A swinging armour plate sits behind the wearer's left shoulder blade. It consists of a base and this outer lid. Datum: the swing pivot, x to the wearer's right, y up, z away from the back plate, in mm.

- The base's upper face is at z = 11. Its outline, which the lid continues, runs through (13, 106), (−51, 106), (−58, 66), (−57, 17), (−30, −7), (−21, −7), (2, 21), (15, 21) and (23, 40).
- An 18 mm hub on the pivot stays clear.
- M3 screws come through the base at (−8, 85) and (−38, 25), with tips at z = 17. They mustn't show outside.
- A fixed cover overlaps the inner edge at z = 22.
- Friction alone holds the plate in place, so weight counts.
- Outdoor knocks; painted.
- 40 a year.

Weight and a clean face lead here. The lid is 8 mm thick, up to z = 19, which leaves 3 mm under the fixed cover. A winding pocket, 4 deep, is cut into its back to lighten it and leaves 4 mm of face.

The screws come from behind into heat-set M3 inserts. Their holes are 6.6 deep, which clears the tips by 0.6 and leaves 1.4 of material above.

ABS filament suits a flat piece like this. It prints face down with the pocket open upward, so no support is needed, and takes primer and paint well.

A 1.8 chamfer runs round the face and a 0.6 one at the joint with the base, where it makes a neat line. Three slots, 3 deep, and one fine groove decorate the face without breaking through.

The model, in CadQuery:

```python
"""Left plate lid."""

import cadquery as cq

INSERT = {3: 5, 4: 8}  # lengths of the heat-set inserts; their holes are d + 1
SLOT_W = 2.2
UPPER_PLATE = [(-13, 106), (51, 106), (58, 66), (57, 17), (30, -7), (21, -7), (-2, 21), (-15, 21), (-23, 40)]
UPPER_POCKET = [(-10, 28), (2, 28), (24, 2), (31, 6), (31, 33), (50, 37), (50, 66), (45, 98), (18, 98), (18, 76), (28, 60), (28, 42), (8, 42), (8, 72), (-14, 72), (-16, 42)]
UPPER_SLOTS = [(-5, 101.5, 0, 8), (51, 80, -80, 8), (-15.5, 62, 81, 16)]  # x, y, angle, length
UPPER_SEAM = 11
UPPER_TOP = 19
UPPER_SCREWS = [(8, 85), (38, 25)]


def bore(d, mouth, end, lead):
    """A hole with a lead-in at its mouth."""
    r = d / 2
    return (
        cq.Workplane("XZ")
        .polyline([(0, mouth), (r + lead, mouth), (r, mouth + lead), (r, end), (0, end)])
        .close()
        .revolve(360, (0, 0), (0, 1))
    )


def slot(x, y, angle, length, depth, width=SLOT_W):
    """A slot of the armour, cut down from the top."""
    return (
        cq.Workplane("XY", origin=(0, 0, UPPER_TOP + 1))
        .center(x, y)
        .slot2D(length, width, angle)
        .extrude(-depth - 1)
    )


def insert_hole(d, deeper=1.0):
    return bore(d + 1, UPPER_SEAM - 0.2, UPPER_SEAM + INSERT[d] + deeper, 0.5)


def make_right_plate_lid():
    part = (
        cq.Workplane("XY", origin=(0, 0, UPPER_SEAM))
        .polyline(UPPER_PLATE)
        .close()
        .extrude(UPPER_TOP - UPPER_SEAM)
        .edges("|Z")
        .fillet(2)
        .faces(">Z")
        .edges()
        .chamfer(1.8)
        .faces("<Z")
        .edges()
        .chamfer(0.6)
    )
    for x, y, angle, length in UPPER_SLOTS:
        part = part.cut(slot(x, y, angle, length, 3))
    part = part.cut(slot(15, 102, 0, 30, 1.5, 1.2))
    part = part.cut(cq.Workplane("XY").polyline(UPPER_POCKET).close().extrude(UPPER_TOP - 4))
    for x, y in UPPER_SCREWS:
        part = part.cut(insert_hole(3, 1.6).translate((x, y, 0)))
    return part


result = make_right_plate_lid().mirror("YZ")
```
